Design a propeller that turns clockwise, seen from above, and lifts 25 g at 31,000 rpm on 1.1 mN m. Two go on each toy quadcopter, diagonally opposite: 200,000 a year.

It sits straight on the motor's plain 1.0 mm steel shaft. Taking the motor's front face on its axis as datum, the shaft ends 5.4 mm up. The motor's housing, 9.6 mm across, reaches 1.3 mm up. The body comes within 27 mm of the axis, so nothing may reach further out than that.

Users must be able to pull it off and push on a spare without tools. It will hit furniture, floors and fingers, so it should bend before it breaks, and its edges must not be sharp.

Knocks and fingers decide the material: PA6 bends where a stiffer plastic would chip. It is injection moulded in one piece.

Two blades reach 26 mm, which uses the room and leaves 1 mm to the body. The chord is widest, 7.1 mm or 6.8 mm in plan, at mid-span, and the pitch falls from 28° at the root to 11° at the tip, as the blade's speed rises. Edges are 0.35 mm thick and blunt.

The blade weighs about 0.095 g, centred 13 mm out. At 3,246 rad/s it pulls with 13 N on 2.6 mm² at the hub, or 5 MPa, which is little for nylon.

The hub is 3.8 mm across and starts 1.8 mm up, 0.5 mm over the housing. Its bore takes 3.6 mm of shaft. Three flats, 0.92 mm across their inscribed circle, bite on the 1.0 mm shaft and give way more easily than a full round press fit, so it still comes off by hand.

The model, in FreeCAD:

```python
"""Propeller CW. The origin is on the axis, 4.4 mm above the motor's front face.

MOTOR_TOP, HUB_FROM, HUB_TO and BLADE_Z are heights above the ground on which the quadcopter stands.
"""

import math
import FreeCAD as App
import Part
from FreeCAD import Vector

MOTOR_TOP = 32.9
SHAFT_D, SHAFT_OUT = 1, 5.4
HUB_D, HUB_FROM, HUB_TO, BLADE_Z = 3.8, 34.7, 40.3, 37.3
CONING = 1.7  # degrees by which the blades rise toward their tips
BLADE = [(1, 2.8, 1.0, 28), (4, 4.9, 0.9, 25), (8, 6.4, 0.8, 20), (13.5, 6.8, 0.75, 16), (19, 6.2, 0.7, 13), (23, 4.6, 0.7, 12), (25.2, 2.7, 0.65, 11),
         (26, 1.1, 0.6, 11)]
CAMBER = 0.02  # of the chord
HUB_BORE, HUB_FLATS = 1.06, 0.92  # three flats in the bore bite on the shaft
BLADE_EDGE = 0.35
tan = lambda degrees: math.tan(math.radians(degrees))


def bore(at, d, start, end):
    """An upright cylinder."""
    return Part.makeCylinder(d / 2, abs(end - start), Vector(*at, min(start, end)))


def blade_section(radius, chord, thickness, angle, hand):
    """Leading edge, trailing edge and the middle of the camber line, on the blade that points along +y."""
    middle, half = Vector(0, radius, radius * tan(CONING)), Vector(-hand, 0, tan(angle)) * (chord / 2)
    return middle + half, middle - half, middle + Vector(0, 0, CAMBER * chord)


hand = -1

sections = []
for row in BLADE:
    lead, trail, middle = blade_section(*row, hand)
    edge, half = Vector(0, 0, BLADE_EDGE / 2), Vector(0, 0, row[2] / 2)
    sections.append(Part.Wire([Part.Arc(lead + edge, middle + half, trail + edge).toShape(),
                               Part.LineSegment(trail + edge, trail - edge).toShape(),
                               Part.Arc(trail - edge, middle - half, lead - edge).toShape(),
                               Part.LineSegment(lead - edge, lead + edge).toShape()]))
blade = Part.makeLoft(sections, True, False, False, 8)

axis = Vector(0, 0, 1)
bottom, top = HUB_FROM - BLADE_Z, HUB_TO - BLADE_Z
made = bore((0, 0), HUB_D, bottom, top)
made = made.makeFillet(0.8, [e for e in made.Edges if e.CenterOfMass.z > top - 0.01])
made = made.multiFuse([blade, blade.rotated(Vector(0, 0, 0), axis, 180)])

# the shaft's hole, with its seam turned into a flat
depth = MOTOR_TOP + SHAFT_OUT - HUB_FROM
corner = HUB_FLATS / 2 / math.cos(math.pi / 3)
corners = [Vector(corner * math.cos(math.radians(a)), corner * math.sin(math.radians(a)), bottom) for a in (0, 120, 240)]
flats = Part.Face(Part.makePolygon(corners + corners[:1])).extrude(Vector(0, 0, depth))
hole = bore((0, 0), HUB_BORE, bottom, bottom + depth).rotated(Vector(0, 0, 0), axis, 180).common(flats)
made = made.cut(hole)
made = made.cut(Part.makeCone(SHAFT_D / 2 + 0.3, SHAFT_D / 2 - 0.1, 0.4, Vector(0, 0, bottom)))

result = made
Part.show(result)
```
